In a three-cylinder water pump, each plunger runs through a brass packing seat in the cylinder block. This piece clamps the seat into the block and carries the threaded gland that squeezes the packings.

Datum: the block's rear face and one plunger's axis.
- The seat stands 2.5 mm out of the face. Its end is 75.9 mm in diameter, chamfered to 75 mm.
- Four M6 tapped holes, 15 mm deep, at ±24 across and ±39 up and down.
- Gland thread M72 x 1.5, 11 mm long. On a new gland it starts 19 mm out from the face; it must be able to move in by 5.5 mm.
- The next plunger is 85 mm to the side, with the same fittings.

Water at 35 bar pushes the seat outward with 6.0 kN. Leakage wets the piece. 1,800 a year.

The 6.0 kN goes into four M6 screws: 1.5 kN each, or 75 MPa. Leakage rules out plain steel, so the piece is 15 mm stainless 304 plate, cut to outline, then bored and threaded on the lathe.

A recess 76 mm wide and 2 mm deep drops over the seat's end and centres the gland on it. As the seat stands 2.5 mm proud, 0.5 mm stays open between carrier and block. The screws therefore clamp the seat and not the block's face.

The thread is 13 mm long. A new gland has 6.5 mm of full thread engaged, and there is room for the 5.5 mm of take-up.

The body is 84 mm across, which leaves 1 mm to its neighbour at 85 mm pitch. The screws can't sit at the sides for that reason; they are in ears of 7 mm radius above and below.

The part in CadQuery (millimetres):

```python
"""Gland carrier, about the plunger's axis.

z = 0 is its outer face, 15.5 mm out from the block's rear face; +z points toward the block.
"""

import math
import cadquery as cq

SIDES = (1, -1)
BOX_D = 76
PILOT = 2
CARRIER_T = 15
CARRIER_R = 42
CARRIER_EAR = 7
CARRIER_SCREWS = [(s * 24, t * 39) for s in SIDES for t in SIDES]
GLAND_THREAD = (72, 1.5)


def polar(r, angle, centre=(0, 0)):
    return centre[0] + r * math.cos(angle), centre[1] + r * math.sin(angle)


def carrier_quarter():
    """A quarter of the carrier, with one ear between its tangents to the round body."""
    ear = CARRIER_SCREWS[0]
    way = math.atan2(ear[1], ear[0])
    turn = math.acos((CARRIER_R - CARRIER_EAR) / math.hypot(*ear))
    right, left = way - turn, way + turn
    return (
        cq.Workplane("XY")
        .lineTo(CARRIER_R, 0)
        .threePointArc(polar(CARRIER_R, right / 2), polar(CARRIER_R, right))
        .lineTo(*polar(CARRIER_EAR, right, ear))
        .threePointArc(polar(CARRIER_EAR, way, ear), polar(CARRIER_EAR, left, ear))
        .lineTo(0, CARRIER_R / math.sin(left))  # the tangents of two ears meet here
        .close()
        .extrude(CARRIER_T)
    )


carrier = (
    carrier_quarter()
    .mirror("XZ", union=True)
    .mirror("YZ", union=True)
    .faces(">Z")
    .workplane(origin=(0, 0, 0))
    .cboreHole(GLAND_THREAD[0], BOX_D, PILOT)
    .faces(">Z")
    .workplane(origin=(0, 0, 0))
    .pushPoints(CARRIER_SCREWS)
    .hole(2 * 3.3)
)

result = carrier
```
